This is the cylinder and needle guide of an air-driven marking cartridge that strikes some 250 times a second on dry air of up to 6 bar. Datum is the face that seals against the holder above, which has an 18 mm socket 6.2 mm deep. A collar with a 26 mm opening, 6 mm thick, draws the sleeve up from below. The piston is 11.97 mm across and 14 mm long. It rests with its crown 4.8 mm below the datum, its top edge is chamfered 0.3 mm, and it moves up to 6 mm. After 0.5 mm it must release its air, which leaves through the collar's opening. The piston's seat is a urethane bush, 8 mm inside and 12.5 mm outside, pressed into the top of the cylinder; once in, it fills the 11 mm from the socket's floor down to the piston's crown. Spring and stop washer need 28.2 mm under the resting piston. The 4 mm carbide needle's tip rests 85 mm below the datum and should wander no more than 0.05 mm to either side. One per machine, 300 a year.

With no seals and no oil, the bores have to be hard and true to each other. I use 420 stainless steel, turned and drilled soft, hardened to 50 HRC, then ground in one holding on cylinder, guide and spigot.

The 12 mm cylinder is 0.03 mm larger than the piston. The 4.04 mm guide is 22 mm long and ends 16 mm above the tip. With the piston steadying the top, the tip can wander about ±0.03 mm.

A groove, 14 mm across and 3 mm wide, starts 5.6 mm below the datum, just 0.5 mm under the piston's sealing edge. Four 2.5 mm holes lead from it to the gap between the 24 mm body and the collar. Two 2 mm vents lower down free the air under the piston. A 30 mm flange, 4 mm thick, takes the collar, with a 0.5 mm root radius against the blows. The nose tapers to 16.5 mm.

CAD program (CadQuery, mm):

```python
"""Nose sleeve. Cylinder and needle guide; origin on the face that seals against the holder above."""

import cadquery as cq

LEAD_IN = 0.5
SPIGOT = (18, 6)
SOCKET_DEEP = SPIGOT[1] + 0.2
SLEEVE_FLANGE, SLEEVE_D, SLEEVE_L, NOSE_D, NOSE_L = (30, 4), 24, 41, (23, 16.5), 28
CYLINDER_D, CYLINDER_FLOOR, VENT_D, VENT_Z = 12, 47, 2, 39
NEEDLE_D = 4
PISTON_EDGE = 0.3
GUIDE_D = NEEDLE_D + 0.04
SPIGOT_D = SPIGOT[0] - 0.04
ROOT_R = 0.5
SEAT_BUSH, LAP = (8, CYLINDER_D + 0.5, 11), 0.5  # the bush is pressed in, so that it can't follow the piston; it is cut 0.4 short, and the fit stretches it to this length
PISTON_TOP = SOCKET_DEEP - SEAT_BUSH[2]
EXHAUST_GROOVE_D, EXHAUST_W, EXHAUST_D = 14, 3, 2.5
EXHAUST_Z = PISTON_TOP - PISTON_EDGE - LAP - EXHAUST_W / 2


def circle_at(d, z):
    """Picks the round edge of this diameter at this height."""
    return lambda e: e.geomType() == "CIRCLE" and abs(2 * e.radius() - d) < 0.01 and abs(e.Center().z - z) < 0.01


def cross_hole(plane, d, z):
    """A drill right across the sleeve at this height."""
    return cq.Workplane(plane, origin=(0, 0, z)).circle(d / 2).extrude(SLEEVE_D, both=True)


spigot, flange, end = SPIGOT_D / 2, SLEEVE_FLANGE[0] / 2, -SLEEVE_L - NOSE_L
sleeve = (
    cq.Workplane("XZ")
    .polyline([(0, SPIGOT[1]), (spigot - LEAD_IN, SPIGOT[1]), (spigot, SPIGOT[1] - 1), (spigot, 0), (flange, 0), (flange, -SLEEVE_FLANGE[1]), (SLEEVE_D / 2, -SLEEVE_FLANGE[1]),
               (SLEEVE_D / 2, -SLEEVE_L), (NOSE_D[0] / 2, -SLEEVE_L), (NOSE_D[1] / 2, end), (0, end)])
    .close()
    .revolve(360, (0, 0, 0), (0, 1, 0))
    .edges().filter(circle_at(SLEEVE_D, -SLEEVE_FLANGE[1])).fillet(ROOT_R)
    .faces(">Z").workplane()
    .cboreHole(GUIDE_D, CYLINDER_D, SPIGOT[1] + CYLINDER_FLOOR)
    .edges().filter(circle_at(CYLINDER_D, SPIGOT[1])).chamfer(LEAD_IN)
)

groove = cq.Workplane("XY", origin=(0, 0, EXHAUST_Z - EXHAUST_W / 2)).circle(EXHAUST_GROOVE_D / 2).extrude(EXHAUST_W)
sleeve = (
    sleeve
    .cut(cross_hole("XZ", VENT_D, -VENT_Z))
    .cut(groove)
    .cut(cross_hole("XZ", EXHAUST_D, EXHAUST_Z))
    .cut(cross_hole("YZ", EXHAUST_D, EXHAUST_Z))
)

result = sleeve
```
